- Joins a stranded copper cable to a flat pad: crimped on the cable, bolted to the pad.
- Datum: pad face, centre of the outer bolt. The second bolt is 44.45 mm toward the cable. Pad holes 14.3 mm, 1/2 in bolts, 54 N m, washers 27 mm across.
- The pad may continue under the cable; nothing may stand below its face.
- Conductor 18.5 mm across. The crimp die takes 23.8 mm outside; four crimps of 11.6 mm each, all over cable.
- 380 A continuous at up to 90 °C; 22 kA for one second, up to 250 °C.
- Proof pull 2.9 kN along the cable; bending allowed, breaking not. The cable is supported in service.
- Damp air, dripping water.
- Room: 175 mm long, 40 mm wide.
- Shop presses have no side slides; flattening runs out over 1.2 times the starting width.
- 50,000 a year.

Die and conductor leave room for a 2.4 mm wall around a 19.0 mm bore: 161 mm² of metal. In copper the fault needs 22,000 / 143 = 154 mm², so annealed ETP copper tube will do, and it is soft enough to fold flat.

One end is pressed to one side, level with the barrel's underside, so a continuing pad clears it. The tongue is two walls thick, 4.8 mm, and 36.0 mm wide. At 76.2 mm long, with the first hole 14.3 mm from its end, it carries both washers on flat metal.

The press's run-out gives a 28.6 mm straight ramp. Inside it the bore closes to a wedge that stops the strands and leaves no opening on top for water. The 54 mm barrel holds four crimps, 46.4 mm, with 4 mm free at the mouth. A 1 mm chamfer there gathers the strands.

Holes are pierced after flattening, so the layers line up. Tumbling clears the burrs, and tin protects the contact faces. The proof pull will bend the tongue.

The model, in FreeCAD:

```python
"""Lug. X runs from the tongue's free end toward the cable; the brief's datum, the outer bolt's centre on the pad face, is at x = 14.3, y = 0, z = 0."""

import math

import FreeCAD as App
import Part
from FreeCAD import Vector

TUBE_D = 23.8
WALL = 2.4
AXIS_Z = TUBE_D / 2
BARREL_L = 54
BORE_D = TUBE_D - 2 * WALL  # takes the ASTM B8 class B conductor, 18.5 across
ENTRY_CHAMFER = 1  # gathers the strands at the mouth
RIM_CHAMFER = 0.3
TONGUE_L = 76.2
TONGUE_T = 2 * WALL  # two walls pressed face to face and not sealed, drawn as one solid
TONGUE_W = math.pi * (TUBE_D - WALL) / 2 + WALL
EDGE_R = 0.6
HOLE_D = 14.3
HOLE_PITCH = 44.45
HOLE_FROM_END = 14.3
HOLE_X = (HOLE_FROM_END, HOLE_FROM_END + HOLE_PITCH)
ROLL_OVER_R = 0.6  # the edge that the punch draws in as it enters
SEAM_R = 0.1  # the line in each hole where the two walls meet
TRANSITION_L = 1.2 * TUBE_D
BARREL_X = TONGUE_L + TRANSITION_L
BLEND = 1.5  # crease and shoulder are rounded this far to each side
EASE = BLEND / TRANSITION_L
LAND_ANGLE = 2  # each of the tongue's four flats narrows to an arc of twice this on the barrel
CREASE = [(TONGUE_L - BLEND, 0), (TONGUE_L, EASE / 4), (TONGUE_L + BLEND, EASE)]
SHOULDER = [(BARREL_X - BLEND, 1 - EASE), (BARREL_X, 1 - EASE / 4), (BARREL_X + BLEND, 1)]
WEDGE_X = TONGUE_L + 0.8  # the bore runs out in a wedge that stops the strands
WEDGE_TIP = 0.2  # gap at which the walls close there


def section(x, share, flat, d):
    """The outline at x, a share of the way from a flat (width, height, corner radius) to a circle of d."""
    width, height, radius = (a + (b - a) * share for a, b in zip(flat, (d, d, d / 2)))
    land = share * LAND_ANGLE
    middle_z = AXIS_Z - (d - height) / 2
    corners = []
    for y, z, angle in ((1, 1, 0), (-1, 1, 90), (-1, -1, 180), (1, -1, 270)):
        center = Vector(x, y * (width / 2 - radius), middle_z + z * (height / 2 - radius))
        turns = [math.radians(a) for a in (angle + land, angle + 45, angle + 90 - land, angle + 90)]
        corners.append([center + Vector(0, radius * math.cos(a), radius * math.sin(a)) for a in turns])
    edges = []
    for (start, middle, end, crown), following in zip(corners, corners[1:] + corners[:1]):
        edges.append(Part.Arc(start, middle, end).toShape())
        if share < 1:
            edges.append(Part.LineSegment(end, following[0]).toShape())
        else:
            edges.append(Part.Arc(end, crown, following[0]).toShape())
    return Part.Wire(edges)


def outside(x, share):
    return section(x, share, (TONGUE_W, TONGUE_T, EDGE_R), TUBE_D)


def inside(x, share):
    return section(x, share, (TONGUE_W - 2 * WALL, WEDGE_TIP, WEDGE_TIP / 4), BORE_D)


def loft(wires):
    return Part.makeLoft(wires, True, False, False, 8)


def barrel_cylinder(d):
    return Part.makeCylinder(d / 2, BARREL_L - BLEND, Vector(BARREL_X + BLEND, 0, AXIS_Z), Vector(1, 0, 0))


# Tongue
tongue = Part.Face(outside(0, 0)).extrude(Vector(TONGUE_L - BLEND, 0, 0))
# Crease, ramp and shoulder
transition = [loft([outside(*row) for row in rows])
              for rows in (CREASE, [CREASE[-1], SHOULDER[0]], SHOULDER)]
# Barrel
lug = tongue.multiFuse(transition + [barrel_cylinder(TUBE_D)])

# Bore and strand stop
lug = lug.cut(barrel_cylinder(BORE_D))
for rows in (SHOULDER, [(WEDGE_X, 0), SHOULDER[0]]):
    lug = lug.cut(loft([inside(*row) for row in rows]))

mouth_x = BARREL_X + BARREL_L
entry = [e for e in lug.Edges
         if e.CenterOfMass.x > mouth_x - 0.01 and e.Curve.Radius < BORE_D / 2 + 0.1]
lug = lug.makeChamfer(ENTRY_CHAMFER, entry)
rim = [e for e in lug.Edges
       if e.CenterOfMass.x > mouth_x - 0.01 and e.Curve.Radius > TUBE_D / 2 - 0.1]
lug = lug.makeChamfer(RIM_CHAMFER, rim)

# Punched bolt holes
for x in HOLE_X:
    lug = lug.cut(Part.makeCylinder(HOLE_D / 2, TONGUE_T + 2, Vector(x, 0, -1)))
punched = [e for e in lug.Edges
           if isinstance(e.Curve, Part.Circle)
           and e.CenterOfMass.x < TONGUE_L
           and abs(e.CenterOfMass.z - TONGUE_T) < 0.01]
lug = lug.makeFillet(ROLL_OVER_R, punched)
for x in HOLE_X:
    lug = lug.cut(Part.makeTorus(HOLE_D / 2, SEAM_R, Vector(x, 0, WALL)))

result = lug
Part.show(result)
```
